- Carries the drive from a worm wheel to the thumb of an artificial hand; 40 a year.
- Datum: middle of the gear housing, y = 0 along the axle.
- Two bronze bushes, 12.00 bore, at 4.2 to 7.5 on either side.
- Between them a tolerance ring for a 12 mm shaft grips it over y = ±3.8. The ring slips at 6 N m to protect the gears, again and again.
- The thumb's fork straddles the housing: cheeks from 7.8 to 13 on either side, bore 12.15. Pins of 2.5 x 20 cross each cheek at y = ±10.4, parallel to each other.
- The axle goes in after the thumb, from one side, through thumb, bushes and ring. Nothing may stand out beyond the cheeks.
- Every gram in the hand counts. Some sweat gets in.

It has to slide in through everything, so it is one plain diameter, 11.97, with no shoulder. At 26 long it ends flush with the fork.

The ring may slip on it and the bushes run on it, so the surface must be hard. It is turned from 420 stainless, hardened and ground.

An 8 mm bore right through takes out 45% of the metal, about 10 g. Away from its cross holes, the tube that is left sees at most 22 MPa in torsion at 6 N m.

The pins set the wall. Each carries 3 N m, which is 300 N on each side at a mean radius of 5. On 2.5 x 2 mm of wall that gives 60 MPa, easy for this steel. The two cross holes are drilled before hardening, in the middle of the cheeks, clear of bushes and ring.

CAD program (build123d, mm):

```python
"""Thumb axle. It is built along Z, with z = 0 in the middle of the gear housing: the brief's y is -Z here."""

from typing import NamedTuple
from build123d import *

class Turned(NamedTuple):
    """A round piece along Z. Each step and groove is (diameter, from, to), a cone has two diameters; edge is the chamfer on all its corners."""
    outside: tuple
    inside: tuple = ()
    grooves: tuple = ()
    edge: float = 0.4


class Holes(NamedTuple):
    """Like holes that go down the Z of each place. thread: tapped so deep; sink: countersunk so wide."""
    places: list
    d: float
    depth: float
    thread: float = 0
    sink: float = 0
    reamed: bool = False
    through: bool = True


UPRIGHT = Rot(90, 0, 0)
PITCH = {2: 0.4, 2.5: 0.45, 3: 0.5, 4: 0.7, 8: 1.25}
AXLE_D = 12
THUMB_AXLE = Turned(((AXLE_D - 0.03, -13, 13),), ((8, -13, 13),))
THUMB_PIN = (2.5, 20)
THUMB_PINS = (-10.4, 10.4)
CUT = Mode.SUBTRACT


def flat(points, plane=Plane.XY):
    return plane * Face(Wire.make_polygon(points))


def at_ends(d):
    """A step's diameter at each of its ends."""
    return d if isinstance(d, tuple) else (d, d)


def contour(steps, edge, way=1, plain=()):
    """(radius, z) along the steps of an outside (way 1) or a bore (-1), with a chamfer on each corner that stands out, but for the plain diameters."""
    points = []
    for k, (size, z0, z1) in enumerate(steps):
        taper = (at_ends(size)[1] - at_ends(size)[0]) / 2 / (z1 - z0)
        for d, z, near, sign in zip(at_ends(size), (z0, z1), (k - 1, k + 1), (1, -1)):
            rise = way * (d - at_ends(steps[near][0])[sign > 0]) / 2 if 0 <= near < len(steps) else 2 * edge
            c = min(edge, rise / 2, (z1 - z0) / 2.5)
            points += [(d / 2 - way * c, z), (d / 2 + sign * c * taper, z + sign * c)][::sign] if c > 0.05 and d not in plain else [(d / 2, z)]
    return list(dict.fromkeys(points))


def half_section(piece):
    outside = contour(piece.outside, piece.edge)
    inside = contour(piece.inside, piece.edge, -1) if piece.inside else [(0, outside[0][1]), (0, outside[-1][1])]
    face = flat(outside + inside[::-1], Plane.XZ)
    for d, z0, z1 in piece.grooves:
        face -= flat([(d / 2, z0), (d / 2 + 3, z0), (d / 2 + 3, z1), (d / 2, z1)], Plane.XZ)
    return face


def rod(d, z0, z1, mode=Mode.ADD):
    with Locations((0, 0, (z0 + z1) / 2)):
        Cylinder(d / 2, abs(z1 - z0), mode=mode)


def countersink(d, sink, depth, above):
    """A hole with the seat of a countersunk head, and the head's way so far above it."""
    profile = flat([(0, -depth), (d / 2, -depth), (d / 2, (d - sink) / 2), (sink / 2, 0), (sink / 2, above), (0, above)], Plane.XZ)
    add(Solid.revolve(profile, 360, Axis.Z), mode=CUT)


def drill(*sets):
    for holes in sets:
        with Locations(*holes.places):
            if holes.thread and not holes.through:
                rod(holes.d - PITCH[holes.d], -holes.depth, 0, CUT)
            if holes.sink:
                countersink(holes.d, holes.sink, holes.depth, 0.5)
            else:
                rod(holes.d, -(holes.thread or holes.depth), 0, CUT)


def cross_pins(ys, lean=0):
    """The middles of the spring pins through a shaft that lies along Y; each pin lies along its Z."""
    return [Pos(0, y, 0) * Rot(0, lean, 0) for y in ys]


def shaft_holes(pins, d, across):
    return Holes([UPRIGHT.inverse() * at * Pos(0, 0, across / 2) for at in pins], d, across)


THUMB_AXLE_HOLES = [shaft_holes(cross_pins(THUMB_PINS), THUMB_PIN[0], AXLE_D)]
piece = THUMB_AXLE
holes = THUMB_AXLE_HOLES

with BuildPart() as part:
    revolve(half_section(piece), Axis.Z)
    drill(*holes)

result = part.part
```
